Heights are from the centre of a DN80 water valve: this part carries and turns the valve's disc, whose hub ends at ±37.6 mm and has a 14 mm square socket, its corners rounded to 15.9 mm across, up to 18 mm and a 16 mm bore above. It is pushed in from above through bronze bushes of 16 mm bore at 131 to 151 and 54 to 74 mm, and ends in a blind one of 14 mm bore at -66.5 to -51.5; above the top flange at 162 mm a drive grips it with an 11 mm square socket, its corners rounded to 13.8 mm across, 34 mm deep, its flats parallel to those of the disc's socket, and a fixed washer of 17 mm bore, its underside at 152 mm, must keep it from blowing out. The disc loads it with 7.9 kN sideways and the drive with up to 44 Nm; it must hold back water at 16 bar and 85 °C, on 3,000 valves a year.

Bending at the foot settles the material. Half the disc's load acts 21.4 mm from hub end to bush centre: 3,940 × 21.4 / 266 = 317 MPa on the 13.95 mm foot. Stainless 420, hardened and tempered to about 30 HRC, yields at about 750 and resists the water.

The part is turned from bar, its squares are milled and its journals ground. Diameters only grow from the foot to the shank, so it drops through neck bush, disc and foot bush in one push.

The lower square is 13.9 mm with corners at 15.7 mm, just inside the 16 mm bushes. The top square, 10.9 mm, is weakest in torsion: 44,000 / (0.208 × 10.9³) = 163 MPa.

Two grooves of 12.8 mm take 2 mm O-rings, squeezed by a fifth inside the upper bushes. A circlip groove at 151 mm puts a ring under the washer, against the water's 320 N.

The model, in FreeCAD:

```python
"""Stem."""

import math
import FreeCAD as App
import Part
from FreeCAD import Vector

PLAY, SQUARE_PLAY, CORNER_PLAY = 0.05, 0.1, 0.2  # come off the journals, and off the flats and corners of the squares
RIB_D = 103
TOP = 162
RECESS = 11
TOP_BUSH, NECK_BUSH, FOOT_BUSH = (16, 22, 20), (16, 20, 20), (14, 18, 15)  # bore, outside, length
TOP_BUSH_Z = TOP - RECESS - TOP_BUSH[2]
NECK_BUSH_Z = RIB_D / 2 + 2.5
HUB_FLAT = 37
SQUEEZE = 0.6  # of the valve's rubber seat, under each end of the disc's hub
DISC_END = HUB_FLAT + SQUEEZE
DRIVE_SQUARE, DRIVE_CORNERS, DRIVE_TOP = 14, 15.9, 18  # the disc's socket, which the stem drives: flats, corners, upper end
STEM_D, FOOT_D = NECK_BUSH[0], FOOT_BUSH[0]
SQUARE, CORNERS, STEM_LEAD = 11, 13.8, 2  # at the top, an ISO 5211 diagonal square with its lead-in
STEM_RINGS = (NECK_BUSH_Z + 14, TOP_BUSH_Z + 10)
STEM_GROOVE = 12.8
STEM_GROOVE_W = 2.65
STEM_FOOT, STEM_TOP, CENTRE_HOLE = -66, TOP + 34, 2.5
SQUARE_START, SQUARE_END = 1 - DISC_END, DRIVE_TOP + 5
CLIP_Z, CLIP_GROOVE, CLIP_SLOT = TOP - RECESS, 15.2, 1.1  # DIN 471 16 x 1


def turned(*profile):
    """A solid of revolution about z, from (radius, z) corners."""
    points = [Vector(r, 0, z) for r, z in profile]
    face = Part.Face(Part.makePolygon(points + points[:1]))
    return face.revolve(Vector(0, 0, 0), Vector(0, 0, 1), 360)


def stem_outline():
    """(radius, z) from the foot up."""
    foot, shank, drive, top = (FOOT_D - PLAY) / 2, (STEM_D - PLAY) / 2, (DRIVE_CORNERS - CORNER_PLAY) / 2, (CORNERS - CORNER_PLAY) / 2
    return [(foot - 0.8, STEM_FOOT), (foot, STEM_FOOT + 2), (foot, SQUARE_START), (drive, SQUARE_START + 3), (drive, SQUARE_END), (shank, SQUARE_END + 1),
            (shank, TOP - 4), (top, TOP - 0.5), (top, STEM_TOP - STEM_LEAD), (top - STEM_LEAD, STEM_TOP)]


def stem_grooves():
    """(root diameter, lower side, width) for the two O-rings and the circlip."""
    return [*[(STEM_GROOVE, z - STEM_GROOVE_W / 2, STEM_GROOVE_W) for z in STEM_RINGS], (CLIP_GROOVE, CLIP_Z, CLIP_SLOT)]


mouth = CENTRE_HOLE * math.tan(math.radians(30))
stem = turned((0, STEM_FOOT + CENTRE_HOLE), (mouth, STEM_FOOT), *stem_outline(), (mouth, STEM_TOP), (0, STEM_TOP - CENTRE_HOLE))
for root, z, width in stem_grooves():
    stem = stem.cut(turned((root / 2, z), (STEM_D, z), (STEM_D, z + width), (root / 2, z + width)))
for flats, start, end in ((DRIVE_SQUARE, SQUARE_START, SQUARE_END), (SQUARE, TOP, STEM_TOP)):
    side = flats - SQUARE_PLAY
    square = Part.makeBox(side, side, end - start, Vector(-side / 2, -side / 2, start))
    stem = stem.cut(Part.makeCylinder(STEM_D, end - start, Vector(0, 0, start)).cut(square))

result = stem.removeSplitter()
Part.show(result)
```
